We need a joint between the front end of a machine base's side profile and the end cap of the control console ahead of it.

- Datum: the profile's front end face, its vertical centreline, and the deck's top.
- Profile: 20 mm wide, with two M5 threads, 11 mm deep, on the centreline, 26 and 101 mm below the deck.
- End cap: upright sheet, 1.9 mm thick, its inner face 8.1 mm outboard of the centreline. It has two 4.5 mm holes, 6 mm ahead of the end face, 35 and 75 mm below the deck.
- Room inside the console: from 10 to 109 mm below the deck, 20 mm forward.
- Load: somebody leaning on the console, 300 N down, 57 mm ahead of the end face, all on one side.
- One at each side, mirrored; 300 a year.

Two pairs of screws cross at right angles here, so the piece is a small solid block: 16.2 x 12 x 90 mm, milled from 6061 and anodised.

Two 5.5 mm holes take M5 screws into the profile. The 300 N tips the console forward, and the screws' 75 mm spacing turns that into 300 x 57 / 75 = 228 N of pull, little for an M5.

The cap's screws enter M4 threads from the side, in the middle of the 12 mm thickness, with 4 mm of metal each way. The nearest M5 hole is 9 mm away in height, which leaves 4.2 mm between them.

The block reaches 8.1 mm to each side of the profile's centreline, and the M4 threads run right through. So one piece fits both left and right.

CAD program (FreeCAD, mm):

```python
"""Corner block."""

import FreeCAD as App
import Part
from FreeCAD import Vector

PX, PY = Vector(1, 0, 0), Vector(0, 1, 0)
NX = -PX
NY = -PY

GA14 = 1.9
CLEAR = {3: 3.4, 4: 4.5, 5: 5.5, 8: 9}
BASE_W = 560
SIDE_W = 20
SLOT_X = BASE_W / 2 - SIDE_W / 2
SIDE_END_Z = (-26, -101)
CONSOLE_L = BASE_W - 2 * GA14
CORNER_SCREWS, CORNER_T = [Vector(0, -6, z) for z in (-35, -75)], 12


def block(xs, ys, zs):
    """A box between these limits."""
    return Part.makeBox(xs[1] - xs[0], ys[1] - ys[0], zs[1] - zs[0], Vector(xs[0], ys[0], zs[0]))


def drill(spots, direction, d, depth):
    """Holes from the spots into the piece."""
    return [Part.makeCylinder(d / 2, depth, spot, direction) for spot in spots]


half = CONSOLE_L / 2 - SLOT_X
corner = block((-half, half), (-CORNER_T, 0), (-108, -18))
holes = drill([Vector(0, 0, z) for z in SIDE_END_Z], NY, CLEAR[5], CORNER_T)
holes += drill([p + PX * half for p in CORNER_SCREWS], NX, 4, 2 * half)

result = corner.cut(holes)
Part.show(result)
```
